Sixty times a year we close the back of a robot's chest with a shell that meets its front half at y = 0; heights count from the chest's floor, and the frame's back plate has its face at y = 50 with M2.5 threads at x = ±94, z = 247, while the floor has M3 threads at (±76, 34). It must clear a 108 mm waist flange, a 90 mm neck, 63 mm shoulders at z = 284 and two 8 mm lifting eyes at x = ±85, and let out a battery 132 mm wide from z = 22 to 190, whose thumb screws sit at x = ±73, z = 106. It also carries a stop button (16 mm thread, head 30 wide and 27 high) at z = 278, a power button and a 20 mm charging socket 62 mm to its sides, a 40 mm loudspeaker at z = 219, and vents for two 50 mm fans at x = ±48 beside it.

So many openings, bosses and a dish in one thin skin would need a costly mould, and 60 a year do not pay for it. The shell is sintered from PA12 powder, which needs no draft, and painted. Its wall is 2.5 mm.

The stop button sits in a dish 22 mm deep, 60 mm wide at the mouth and 44 at the floor. Only 5 mm of its head stands out, so a fall is less likely to shear it off, and a hand still finds it.

The battery's opening has its own inner wall down to the frame and widens to 29 mm round each thumb screw for fingers. Each fan blows through nine slots 3 mm wide, and the loudspeaker sits in a printed ring behind 19 small holes. Slots in the top let the lifting eyes through. Two screws at the back and two from below hold the shell.

The part in CadQuery (millimetres):

```python
"""Chest back shell. The battery comes out through its opening, which has finger room round both thumb screws."""

import math
import cadquery as cq

CLEAR = {2: 2.4, 2.5: 2.9, 3: 3.4, 4: 4.5, 5: 5.5, 6: 6.6}
COUNTERBORE = {2: 4.4, 2.5: 5, 3: 6.2, 4: 8, 5: 9.5, 6: 11}
COUNTERSINK = 2.24  # ISO 10642 head, in thread diameters
SHOULDER_Z = 284
NECK_Z = 358
RIB_D = 108
SHOULDER_NECK = 63
CHEST_OUTLINE = [(93, -2.5, 6), (127, 200, 600), (121, 319, 10), (84, 332, 60), (44, 356, 20)]
CHEST_BACK = [(0, 0, 0, 0, 0), (50, 5, 0, 0, 7), (56, 7, 2, 2, 7), (62, 15, 10, 6, 4)]
SHELL_T, SHELL_BOSS_FLOOR, SHELL_SCREW, SHELL_FLOOR_SCREW = 2.5, 4, (94, 247), (76, 34)
FRAME_W = 89
FRAME_D = 46
FRAME_TOP = 324
PLATE_T = 4
BAR_T = 8
EYE = (22, 344)
EYE_R = 17
BATTERY = (62, -10, 22, 190)
BATTERY_FLANGE = 4
BATTERY_EAR = 20
BATTERY_SCREWS = [(73, 106), (-73, 106)]
FAN_SPOTS = [(48, 219), (-48, 219)]
SPEAKER = 40
SPEAKER_SPOT = (0, 219)
STOP_SPOT, BUTTON_SPOT, CHARGER_SPOT = (0, 278), (62, 278), (-62, 278)
STOP_DISH, STOP_FLOOR, STOP_SUNK = 60, 44, 22  # the stop button stands in a dish, so that a fall does not shear it off
NECK_D = 90


def ring_of(diameter, count):
    angles = [2 * math.pi * k / count for k in range(count)]
    return [(diameter / 2 * math.cos(a), diameter / 2 * math.sin(a)) for a in angles]


def both_sides(half):
    """An outline from its right half, which runs upward."""
    return [*half, *((-x, z, r) for x, z, r in reversed(half))]


def across_y(y):
    """The plane at y, in which a sketch has x and z; it extrudes towards -y."""
    return cq.Workplane("XZ", origin=(0, y, 0))


def across_z(z):
    return cq.Workplane("XY", origin=(0, 0, z))


def outline(points):
    """A sketch through corners (u, v, radius)."""
    corners = [(u, v) for u, v, _ in points]
    sketch = cq.Sketch().polygon([*corners, corners[0]])
    for u, v, radius in points:
        sketch = sketch.reset().vertices(cq.selectors.NearestToPointSelector((u, v, 0))).fillet(radius)
    return sketch.reset()


def spun(profile, spot):
    """A solid of revolution about y, through (diameter, height over the back) at a spot of the back."""
    return (
        cq.Workplane("XY", origin=(spot[0], BACK_Y, spot[1]))
        .polyline([(d / 2, h) for d, h in profile])
        .close()
        .revolve(360, (0, 0, 0), (0, 1, 0))
    )


BACK_Y = CHEST_BACK[-1][0]


def chest_body(rows, wall):
    sections = []
    for k, (depth, foot_in, side_in, top_in, drop) in enumerate(rows):
        insets = [
            (foot_in + wall, drop - wall),
            (side_in + wall, 0),
            (side_in + wall, top_in + wall),
            (side_in / 2 + wall / 2, top_in + wall),
            (side_in / 3 + wall / 3, top_in + wall),
        ]
        half = [(x - dx, z - dz, r) for (x, z, r), (dx, dz) in zip(CHEST_OUTLINE, insets)]
        y = depth - wall * (0, 0, 0.4, 1)[k] + (0.1 if k == wall == 0 else 0)
        sections.append(outline(both_sides(half)).moved(cq.Location(cq.Vector(0, 0, -y))))
    return cq.Workplane("XZ").placeSketch(*sections).loft(ruled=True)


def chest_shell(rows):
    depth, seat = rows[-1][0], FRAME_D + PLATE_T
    spots = [SHELL_SCREW, (-SHELL_SCREW[0], SHELL_SCREW[1])]
    floor_x, floor_y = SHELL_FLOOR_SCREW
    floor_spots = [(floor_x, floor_y), (-floor_x, floor_y)]
    drop = rows[1][-1] * floor_y / rows[1][0]

    shell = chest_body(rows, 0).cut(chest_body(rows, SHELL_T))

    # screw bosses, counterbored from the back
    shell = (
        shell.union(across_y(depth - 1).pushPoints(spots).circle(9 / 2).extrude(depth - 1 - seat))
        .cut(across_y(depth).pushPoints(spots).circle(COUNTERBORE[2.5] / 2).extrude(depth - seat - SHELL_BOSS_FLOOR))
        .cut(across_y(depth).pushPoints(spots).circle(CLEAR[2.5] / 2).extrude(depth - seat))
    )

    # openings for the waist, the neck and the shoulders
    shell = (
        shell.cut(across_z(-15).circle((RIB_D + 2) / 2).extrude(20))
        .cut(across_z(FRAME_TOP).circle((NECK_D + 1.5) / 2).extrude(NECK_Z + 5 - FRAME_TOP))
        .cut(cq.Workplane("YZ").center(0, SHOULDER_Z).circle((SHOULDER_NECK + 3) / 2).extrude(130, both=True))
    )

    # floor screws, countersunk from below
    shell = shell.union(across_z(-drop - 1).pushPoints(floor_spots).circle(10 / 2).extrude(drop + 1)).cut(
        across_z(-15).pushPoints(floor_spots).circle(7 / 2).extrude(15 - SHELL_T)
    )
    return (
        shell.copyWorkplane(cq.Workplane("YX", origin=(0, 0, -SHELL_T)))
        .pushPoints([(y, x) for x, y in floor_spots])
        .cskHole(CLEAR[3], COUNTERSINK * 3, 90, depth=SHELL_T)
    )


def battery_face(play):
    half, _, foot, top = BATTERY
    half += BATTERY_FLANGE + play
    return (
        cq.Sketch()
        .push([(0, (foot + top) / 2)])
        .rect(2 * half, top - foot + 2 * play)
        .reset()
        .vertices()
        .fillet(4 + play)
        .reset()
        .push(BATTERY_SCREWS)
        .circle((BATTERY_EAR + 8 + 2 * play) / 2)
        .reset()
        .clean()
    )


inner = BACK_Y - SHELL_T
sound = [(SPEAKER_SPOT[0] + u, SPEAKER_SPOT[1] + v) for u, v in [(0, 0), *ring_of(12, 6), *ring_of(24, 12)]]

shell = chest_shell(CHEST_BACK)

# speaker rim
shell = shell.union(
    across_y(inner).center(*SPEAKER_SPOT).circle((SPEAKER + 3.5) / 2).circle((SPEAKER + 0.4) / 2).extrude(3)
)

# stop button dish
shell = shell.union(
    spun(
        [
            (0, -1),
            (STOP_DISH + 2 * SHELL_T - 1, -1),
            (STOP_FLOOR + 2 * SHELL_T - 1, -STOP_SUNK - SHELL_T),
            (0, -STOP_SUNK - SHELL_T),
        ],
        STOP_SPOT,
    )
).cut(
    spun(
        [
            (0, 0),
            (STOP_DISH, 0),
            (STOP_FLOOR, -STOP_SUNK),
            (16.4, -STOP_SUNK),
            (16.4, -STOP_SUNK - SHELL_T),
            (0, -STOP_SUNK - SHELL_T),
        ],
        STOP_SPOT,
    )
)

# battery opening and its rim
shell = shell.union(
    across_y(inner + 0.5).placeSketch(battery_face(2.5)).extrude(inner + 0.5 - (FRAME_D + PLATE_T + 0.3))
).cut(across_y(BACK_Y).placeSketch(battery_face(0.7)).extrude(BACK_Y - FRAME_D))

# fan grilles
for step in range(-20, 21, 5):
    half = math.sqrt(23**2 - step**2) - 1
    slots = across_y(BACK_Y).pushPoints([(x, z + step) for x, z in FAN_SPOTS]).slot2D(2 * half + 3, 3)
    shell = shell.cut(slots.extrude(SHELL_T))

# sound holes, button and charger
shell = (
    shell.cut(across_y(BACK_Y).pushPoints(sound).circle(2.5 / 2).extrude(SHELL_T))
    .cut(across_y(BACK_Y).center(*BUTTON_SPOT).circle(16.4 / 2).extrude(SHELL_T))
    .cut(across_y(BACK_Y).center(*CHARGER_SPOT).circle(20.4 / 2).extrude(SHELL_T))
)

# slots for the frame's bars
bar_x, bar_y = FRAME_W - BAR_T / 2, EYE[0] + EYE_R + 1
shell = shell.cut(
    across_z(FRAME_TOP - 5)
    .pushPoints([(bar_x, (bar_y - 1) / 2), (-bar_x, (bar_y - 1) / 2)])
    .rect(BAR_T + 1, bar_y + 1)
    .extrude(NECK_Z - FRAME_TOP + 5)
)

result = shell
```
